Datum: robot's centre on the floor; x right, y forward, z up, in mm.
- Covers the right drive wheel of a robot vacuum and carries its swinging arm.
- Pivot pin: 4 × 36, along x from 86 to 122, at y 64, z 19. The arm fills x 89.6 to 113.4 there.
- The arm swings 23 degrees down from its driving position; both ends need a stop.
- The arm's rear end is round, 20.7 in radius about the axle; its horn is 9 across, about the spring's point. Its motor, 24.4 across, runs inward from x 94 at y 53.1, z 33, and swings with it.
- Wheel: 66 across, 16 wide, centre (120, 0, 33).
- A 10 N tension spring, 89 long, runs level to the rear from the arm at (100.5, 64, 60). It is fitted after the arm.
- A microswitch, 12.8 × 5.8 × 6.5, reports a dropped wheel.
- Chassis face at z 15, with 3.2 holes at (119.5, 48), (135.5, -15) and (110, -41.5), reached from below.
- A deck lies at z 71.8. Leads up to 1.6 thick cross beneath it, fore and aft.
- Wheel loads: 8 N up in normal running, 25 N if the robot lands on one wheel; 19 N fore and aft.

I treat this as a lid with the suspension's fixed points moulded inside: one ABS injection moulding with 1.8 mm walls, open at the bottom.

The pin is held at both ends, in a lug on each side of the arm, so the wheel's push doesn't cantilever it. The bores are 3.96 mm for a press fit, and one slide forms both in line.

The roof's top is at z 68.8, which leaves 3 mm for the leads. Five ribs rise to 71.6 and keep them in lanes, 0.2 mm short of the deck.

Since the spring goes on last, a long window in the roof lets it be hooked from above onto a 4.8 mm post, where a screw and washer keep it. A pocket open at the top takes the switch. The pocket's lower rear edge overhangs the tyre by 2 mm. Left square, it lies only 32.9 mm from the axle, and the 33 mm tyre rubs on it by about 0.1 mm. So that edge is cut back to 34 mm from the axle, from x 111.4 outward; this gives the tyre the same 1 mm that it has under the roof, and leaves 0.9 mm of wall.

One rib hangs from the roof over the axle as the upper stop; another catches the arm's horn after 23 degrees. Three bosses outside the walls take thread-forming screws from below, clear of the wheel.

The model, in build123d:

```python
"""Right wheel housing."""

from math import radians, sin
from build123d import *

DRAFT = 0.55
WALL = 2
R = 165
MICROSWITCH = (12.8, 5.8, 6.5)
TYRE_R = 33
WHEEL_STAGES = [(0.5, 10, 44), (0.6, 12, 48), (0.8, 12, 42)]
CASE_X = 94
CASE_DEPTH = 15
PIVOT, HORN, DROP_ANGLE = (64, -14), (64, 27), 23      # forward and up from the axle
HOOD_Z, HOOD_TOP, HOOD_SCREWS = 15, 68.8, [(119.5, 48), (135.5, -15), (110, -41.5)]
HOOD_GATE = (112, 8)
PIVOT_FROM = 86
PIVOT_LENGTH = 36
SPRING_X = 100.5
SPRING_POST_Y = -30
SPRING_POST = 4.8
SPRING_POST_Z = 63.6
SPRING_D = 7
KERB_X, KERB_FRONT, KERB_TOP = (90.6, 95.6, 105.4, 119, 126), 20, 71.6     # the leads run between these ribs on the roof
DROP_SWITCH_AT = (110, 35.9, 61.5)
PILOT = 2.3
SMALL_PILOT = 1.75


def centres(stage):
    return stage[0] * (stage[1] + stage[2]) / 2


SECOND_AT = centres(WHEEL_STAGES[2])
FIRST_AT = SECOND_AT + centres(WHEEL_STAGES[1])
MOTOR_AT = FIRST_AT + centres(WHEEL_STAGES[0])
PIVOT_Y, PIVOT_Z, SPRING_Z = PIVOT[0], TYRE_R + PIVOT[1], TYRE_R + HORN[1]


def discs(d, places=((0, 0),)):
    with BuildSketch() as sketch:
        with Locations(*places):
            Circle(d / 2)
    return sketch.sketch


def oblongs(width, height, places=((0, 0),), corner=0):
    with BuildSketch() as sketch:
        with Locations(*places):
            RectangleRounded(width, height, corner) if corner else Rectangle(width, height)
    return sketch.sketch


def span(x0, x1, y0, y1, corner=0):
    return oblongs(abs(x1 - x0), abs(y1 - y0), [((x0 + x1) / 2, (y0 + y1) / 2)], corner)


def outline(points, corner=0):
    turn = sum(a[0] * b[1] - a[1] * b[0] for a, b in zip(points, [*points[1:], points[0]]))
    with BuildSketch() as sketch:
        Polygon(*(points if turn > 0 else points[::-1]), align=None)
        if corner:
            fillet(sketch.vertices(), corner)
    return sketch.sketch


def drafted(sketch, z0, z1, angle=DRAFT, plane=Plane.XY):
    """The sketch, drawn at z0 and narrowing toward z1."""
    solids = []
    for face in sketch.faces():
        solid = Solid.extrude(Pos(0, 0, z0) * face, (0, 0, z1 - z0))
        if angle:
            walls = [f for f in solid.faces() if abs(f.normal_at().Z) < 0.5]
            solid = solid.draft(walls, Plane((0, 0, z0), z_dir=(0, 0, z1 - z0)), angle)
        solids.append(plane.location * solid)
    return solids


def grow(sketch, z0, z1, angle=DRAFT, plane=Plane.XY):
    add(drafted(sketch, z0, z1, angle, plane))


def sink(sketch, z0, z1, angle=DRAFT, plane=Plane.XY):
    add(drafted(sketch, z0, z1, angle, plane), mode=Mode.SUBTRACT)


def pierce(sketch, z0, z1, plane=Plane.XY):
    sink(sketch, z0, z1, 0, plane)


def slab(points, plane=Plane.YZ, reach=R + 20):
    """An outline that runs across the whole robot."""
    return drafted(outline(points), -reach, reach, 0, plane)[0]


def hood_plan(inset=0, corner=4):
    """The outline of the right wheel housing."""
    x0, x1, x2, y0, y1, y2 = 89.2 + inset, 115.4 - inset, 131.6 - inset, -37.4 + inset, 37.4 - inset, 72.6 - inset
    return outline([(x0, y0), (x2, y0), (x2, y1), (x1, y1), (x1, y2), (x0, y2)], corner)


def hood_skin():
    return drafted(hood_plan(), HOOD_Z, HOOD_TOP)[0]


def motor_arch():
    """The notch in the housing's inner wall, in which the motor swings."""
    arch = outline([(MOTOR_AT - 20, 0), (MOTOR_AT + 15.8, 0), (MOTOR_AT + 14.4, 42), (MOTOR_AT + 8, 47), (MOTOR_AT - 10, 47), (MOTOR_AT - 19, 38)])
    return drafted(arch, 80, 93, 0, Plane.YZ)[0] & hood_skin()


def spring_window():
    """The suspension spring is hooked on through the roof."""
    return drafted(span(SPRING_X - 4, SPRING_X + 4, SPRING_POST_Y - 4.5, HORN[0] + 5), HOOD_TOP, SPRING_Z - SPRING_D / 2 - 0.1)[0]


def switch_pocket():
    """The drop switch stands on end, with room for its pins behind it and for its lever in front."""
    (x, y, z), (length, width, height) = DROP_SWITCH_AT, MICROSWITCH
    plan = oblongs(width + 0.45, height + 0.45, [(x, y + height / 2)]) + span(x - 2.1, x + 2.1, y - 9, y + height + 4.3)
    return drafted(plan, HOOD_TOP, z - length / 2)[0]


roof, lug, shelf = HOOD_TOP - 1.8, CASE_X + CASE_DEPTH + WALL + 1.1, SPRING_Z - SPRING_D / 2 - 0.1
(x, y, z), (length, width, height) = DROP_SWITCH_AT, MICROSWITCH
horn_y, post = PIVOT_Y - (SPRING_Z - PIVOT_Z) * sin(radians(DROP_ANGLE)), [(SPRING_X, SPRING_POST_Y)]
with BuildPart() as hood:
    add(hood_skin())
    grow(discs(6.5, HOOD_SCREWS), HOOD_Z, HOOD_Z + 11)
    grow(oblongs(4, 1.6, [(HOOD_SCREWS[0][0] - 3.6, HOOD_SCREWS[0][1]), (HOOD_SCREWS[1][0] - 3.6, HOOD_SCREWS[1][1])])
         + oblongs(1.6, 4, [(HOOD_SCREWS[2][0], HOOD_SCREWS[2][1] + 3.6)]), HOOD_Z, HOOD_Z + 10)
    # The pivot pin is held at both ends: in a lug on each side of the arm
    inner_lug = drafted(span(PIVOT_FROM - 1.5, CASE_X - 1, PIVOT_Y - 4.2, PIVOT_Y + 8.2), HOOD_Z, PIVOT_Z + 4.2)[0]
    add(inner_lug - slab([(PIVOT_Y - 5, PIVOT_Z + 1), (PIVOT_Y - 1, PIVOT_Z + 5), (PIVOT_Y - 5, PIVOT_Z + 5)]))
    sink(hood_plan(1.8, 2.2), HOOD_Z, roof)
    grow(span(lug + 2, PIVOT_FROM + PIVOT_LENGTH + 1, PIVOT_Y - 4.3, PIVOT_Y + 4.3), HOOD_Z, PIVOT_Z + 4.3)
    add(motor_arch(), mode=Mode.SUBTRACT)
    # The arm's two stops, the spring's shelf and post, and the switch's pocket
    grow(span(SPRING_X + 4.5, 111.4, -1.2, 1.2), roof, TYRE_R + 20.72)
    grow(span(90.6, SPRING_X - 4.3, horn_y - 6.8, horn_y - 4.57), roof, 55.5)
    grow(span(SPRING_X - 5.7, SPRING_X + 5.7, SPRING_POST_Y - 6, SPRING_POST_Y + 3.5), roof, shelf - 1.8)
    grow(span(x - width / 2 - 1.6, x + width / 2 + 1.2, y - 10.5, y + height + 1.6), roof, z - length / 2 - 1.4)
    add([spring_window(), switch_pocket()], mode=Mode.SUBTRACT)
    sink(span(x - 2.1, x + 2.1, y + height, y + height + 3), z - length / 2 - 1.4, z - length / 2, 0)
    pierce(discs(2 * (TYRE_R + 1), [(0, TYRE_R)]) & span(y - 12, y - 6, 50, 60), 111.4, x + 5, Plane.YZ)  # the pocket's lower rear edge clears the tyre by 1 mm
    grow(discs(SPRING_POST, post), shelf, SPRING_POST_Z)
    grow(Sketch() + [span(kerb - 0.75, kerb + 0.75, -32, KERB_FRONT) for kerb in KERB_X], HOOD_TOP, KERB_TOP)
    grow(discs(5, [HOOD_GATE]), HOOD_TOP, KERB_TOP)
    sink(discs(2.4, [HOOD_GATE]), roof, KERB_TOP - 1.6)
    pierce(discs(SMALL_PILOT, post), shelf - 2, SPRING_POST_Z)
    sink(discs(PILOT, HOOD_SCREWS), HOOD_Z, HOOD_Z + 11)
    pierce(discs(3.96, [(PIVOT_Y, PIVOT_Z)]), PIVOT_FROM, PIVOT_FROM + PIVOT_LENGTH + 2, Plane.YZ)

result = hood.part
```
